The pivot pins of a welding positioner are 50 mm in diameter and end flush with the plates that hold them; something has to stop each pin from turning and from sliding out. The pin's end has two M8 threads, 15 mm to either side of its axis, and a grease hole in the middle; the plate has one M8 thread 58 mm from the axis. Friction in the bushes can try to turn the pin with some 250 N m. A standard M6 grease nipple with a 5.5 mm thread must be reachable here. It is a part we use everywhere, 560 a year.

One flat plate screwed to both pin and frame stops turning and sliding together. At 58 mm from the axis, 250 N m becomes 4.3 kN on the outer screw, which one M8 holds. The two screws in the pin are only 15 mm from the axis and carry more: 250 N m over 30 mm is 8.3 kN each, or 8.6 kN with their half of the outer screw's force. An M8 of class 8.8 shears through its thread at nearly 16 kN, so they hold too.

It is laser-cut from 8 mm S355. That thickness gives the nipple's 5.5 mm thread full engagement, so the nipple sits in the plate itself, right over the pin's grease hole, and needs no part of its own. The M6 thread is the only one to tap.

The round end has a radius of 32 mm. It overlaps the frame by 7 mm all round the 50 mm pin, so the pin can't slip inwards. The outline narrows to a 14 mm radius at the tail, which leaves 9.5 mm of steel round the screw. The three 9 mm screw holes absorb small errors between the pin's threads and the frame's.

The model, in build123d:

```python
"""Flag."""

import math
from build123d import *

FLAG_T, FLAG_R, FLAG_TAIL, FLAG_TAIL_R, FLAG_PITCH = 8, 32, 58, 14, 30
CLEAR = {6: 6.6, 8: 9, 10: 11, 12: 13.5, 16: 17.5}


def polar(radius, angle, centre=(0, 0)):
    return centre[0] + radius * math.cos(math.radians(angle)), centre[1] + radius * math.sin(math.radians(angle))


def heading(a, b):
    return math.degrees(math.atan2(b[1] - a[1], b[0] - a[0]))


def tangent(a, b):
    """The outer tangent from circle a to circle b, each (x, y, r): its two ends, and the angle of its outward normal."""
    normal = heading(a, b) - math.degrees(math.acos((a[2] - b[2]) / math.dist(a[:2], b[:2])))
    return polar(a[2], normal, a), polar(b[2], normal, b), normal


def belt(*rounds):
    """The outline of a belt drawn taut round circles (x, y, r), listed anticlockwise; r = 0 is a corner."""
    following = rounds[1:] + rounds[:1]
    runs = [tangent(a, b) for a, b in zip(rounds, following)]
    with BuildSketch() as outline:
        with BuildLine():
            for (start, end, normal), (_, _, onward), (x, y, r) in zip(runs, runs[1:] + runs[:1], following):
                Line(start, end)
                if r:
                    CenterArc((x, y), r, normal, (onward - normal) % 360)
        make_face()
    return outline.sketch


FLAG_HOLES = [(0, -FLAG_PITCH / 2), (0, FLAG_PITCH / 2), (FLAG_TAIL, 0)]


def holes(d, *points):
    """Through holes along z, in the piece that is being built."""
    with Locations(*points):
        Cylinder(d / 2, 1000, mode=Mode.SUBTRACT)


with BuildPart() as flag:
    extrude(belt((0, 0, FLAG_R), (FLAG_TAIL, 0, FLAG_TAIL_R)), amount=FLAG_T)
    holes(CLEAR[8], *FLAG_HOLES)
    holes(6, (0, 0))

result = flag.part
```
